- One half of a trailing front wheel for a robotic mower; it carries the bearing on its side and the threads that hold the halves together.
- Datum: the wheel's centre, z along the axle into this half.
- The halves meet at z = 0. The other half has a centring recess 19.2 mm across and 2.8 deep, and passes three 3.9 mm thread-forming screws on a 30 mm radius, at 90°, 210° and 330°. They reach 10 mm into this half.
- Bearing 608, 22 × 7 mm, inner face at z = 15, held there by a 12 mm spacer tube on the axle.
- Axle 50 mm above ground. The fork's leg begins at z = 33.
- Load on the whole wheel: 216 N over a kerb; 90 rpm.
- Turf, water, grit.
- 12,000 a year.

The wheel is hollow and split at its middle, so each half is a plain cup that draws without slides. PP is light, takes up no water and costs little.

The half is 24 mm wide, which leaves 9 mm to the fork's leg. The tread has a radius of 50 mm and rolls over at the shoulder, so the wheel can swivel without cutting an edge into the turf. Sixteen shallow cross grooves help it to turn rather than skid.

The bearing presses into a 21.94 mm seat. Its shoulder stops at z = 14.85, 0.15 mm short of the bearing. The axle nut therefore clamps rings and spacer, and never squeezes the plastic.

A spigot 2.5 mm high enters the other half's recess and centres the two. Three bosses rise from the side wall to the joint, with blind holes 20 mm deep, so the screws don't break through the outer face. The tread's wall is about 3 mm.

The part in CadQuery (millimetres):

```python
"""Caster wheel."""

import math
import cadquery as cq

WALL = 3
LEAST_DRAFT = 0.6
SEAT_BAND = 2.8  # the longest wall without draft
BOSS_D = 8.5
PILOT_D = 3.1
PIN_GRIP = 0.06
END_PLAY = 0.3  # between a pair of bearings and their moulded shoulders
CASTER_R = 50
CASTER_HALF = 24
CASTER_GROOVES = 16
BEARING_608 = (8, 22, 7)
SPACER_L = 30
CASTER_SCREW_R = 30


def tan(degrees):
    return math.tan(math.radians(degrees))


def polar(radius, degrees):
    return radius * math.cos(math.radians(degrees)), radius * math.sin(math.radians(degrees))


def profile(corners):
    """A face through (radius, z) or (radius, z, fillet) corners, to revolve about Z."""
    points = [corner[:2] for corner in corners]
    sketch = cq.Sketch().polygon([*points, points[0]])
    for x, z, fillet in [corner for corner in corners if len(corner) > 2]:
        sketch = sketch.reset().vertices(cq.selectors.NearestToPointSelector((x, z, 0))).fillet(fillet)
    return sketch.reset()


def turned(corners):
    """A solid of revolution about Z."""
    return cq.Workplane("XZ").placeSketch(profile(corners)).revolve(360, (0, 0, 0), (0, 1, 0))


def peg(x, y, d, z0, z1, draft=LEAST_DRAFT):
    """A drafted round boss or core pin from its root at z0 to its tip at z1, where it is d across."""
    length = abs(z1 - z0)
    return cq.Solid.makeCone(d / 2 + length * tan(draft), d / 2, length, cq.Vector(x, y, z0), cq.Vector(0, 0, z1 - z0))


def pilot(x, y, d, mouth, floor):
    """A cored hole for a thread-forming screw, which is d across where the thread bites."""
    return peg(x, y, d - 2 * (abs(floor - mouth) - 5) * tan(LEAST_DRAFT), mouth, floor)


CASTER_SCREWS = [polar(CASTER_SCREW_R, 90 + 120 * k) for k in range(3)]
CASTER_SEAT_Z = SPACER_L / 2


def caster_half():
    """Half a caster wheel with the seat of a 608 bearing; z = 0 is the wheel's middle."""
    r, half, seat, floor = CASTER_R, CASTER_HALF, (BEARING_608[1] - PIN_GRIP) / 2, CASTER_SEAT_Z - END_PLAY / 2
    shell = turned([(r, 0), (r - 0.03, SEAT_BAND), (r - 1.5, half - 1, 11), (17, half), (15.5, half - 1.5), (seat + 0.05, half - 1.5), (seat, floor + SEAT_BAND), (seat, floor), (8, floor), (8.16, 0), (11, 0),
                    (11.14, floor - 2.6), (seat + 2.6, floor - 2.6, 1), (seat + 2.9, half - 3.6, 1.5), (r - 4.2, half - 3.6, 8.4), (r - WALL, 0)])
    corners = [(r + 1, -1.6), (r + 1, 1.6), (r - 0.8, 0.7), (r - 0.8, -0.7)]
    groove = cq.Solid.extrudeLinear(cq.Wire.makePolygon([cq.Vector(x, y, 0) for x, y in corners], close=True), [], cq.Vector(-1.3, 0, half - 4))
    for k in range(CASTER_GROOVES):
        shell = shell.cut(cq.Workplane(obj=groove).rotate((0, 0, 0), (0, 0, 1), (180 + 360 * k) / CASTER_GROOVES))
    return shell


wheel = caster_half()
wheel = wheel.union(turned([(8.2, -2.5), (9.4, -2.5), (9.5, 0), (8.16, 0)]))  # spigot
for x, y in CASTER_SCREWS:
    wheel = wheel.union(cq.Workplane(obj=peg(x, y, BOSS_D, CASTER_HALF - WALL, 0)))
for x, y in CASTER_SCREWS:
    wheel = wheel.cut(cq.Workplane(obj=pilot(x, y, PILOT_D, 0, CASTER_HALF - 4)))

result = wheel
```
